- End cap for the outer tube of a linear actuator on a patient lift. It holds a guide bush and a seal in place round the moving rod.
- Datum: the tube's end face. The tube is 40 mm in diameter, aluminium, with its outside free for at least 60 mm back.
- Guide bush: its flange, 38.3 mm in diameter and 5 thick, stands on the tube's end.
- Rod: 30 mm in diameter, sliding 333 mm.
- Wiper seal beyond the bush: 30 x 40 x 5, pressed in from outside.
- Load: none while lifting. If somebody pulls the boom up by hand, the rod's stop ring can knock on the bush from inside.
- Splash water and cleaner reach it. 2,400 a year.

The cap has two pockets back to back. One closes over the bush's flange, the other takes the seal from outside. A 2 mm web between them has a 31 mm hole, which leaves the rod 0.5 mm all round, so the rod runs on its bush and never on the cap.

Knocks from inside try to push the cap off. It therefore reaches 31 mm back over the tube and is glued there, which needs no thread or screw in a thin tube. The bore fits at 40.1 mm by the tube's end and widens to 40.65 at the mouth. This lets the core draw and leaves room for the glue.

Glass-filled nylon is stiff enough to grip the seal with walls of about 2.5 mm, and stands cleaner. The outside tapers from 46 to 45 mm for the mould, and a 1.5 mm radius rounds the exposed end. All of it draws along one axis, so the mould needs no slides.

The part in FreeCAD (millimetres):

```python
"""Tube cap. The tube's end face lies at z = 591, and the rod comes out toward +z."""

import FreeCAD as App
import Part
from FreeCAD import Vector

OUTER_D = 40
PISTON_D = 30
CAP_SPAN = (560, 603)
CAP_D = 46


def half_section(steps):
    """The sketch of a turned piece from its (diameter, z)."""
    points = [Vector(d / 2, 0, z) for d, z in steps]
    return Part.Face(Part.makePolygon(points + points[:1]))


OUTER_END = CAP_SPAN[1] - 12
WIPER = (PISTON_D, 40, 5)
TUBE_SEAT = OUTER_D + 0.1
WIPER_Z = CAP_SPAN[1] - WIPER[2]
TUBE_CAP = [(TUBE_SEAT + 0.55, CAP_SPAN[0]), (CAP_D, CAP_SPAN[0]), (CAP_D - 1, CAP_SPAN[1]), (WIPER[1], CAP_SPAN[1]), (WIPER[1] - 0.1, WIPER_Z),
            (PISTON_D + 1, WIPER_Z), (PISTON_D + 1, CAP_SPAN[1] - 7), (OUTER_D - 1.6, CAP_SPAN[1] - 7), (OUTER_D - 1.4, OUTER_END), (TUBE_SEAT, OUTER_END)]

cap = half_section(TUBE_CAP).revolve(Vector(0, 0, 0), Vector(0, 0, 1), 360)

# Round the outer rim of the top face
rim = [e for e in cap.Edges
       if isinstance(e.Curve, Part.Circle) and abs(e.Curve.Radius - (CAP_D - 1) / 2) < 1e-4]
cap = cap.makeFillet(1.5, rim)

result = cap
Part.show(result)
```
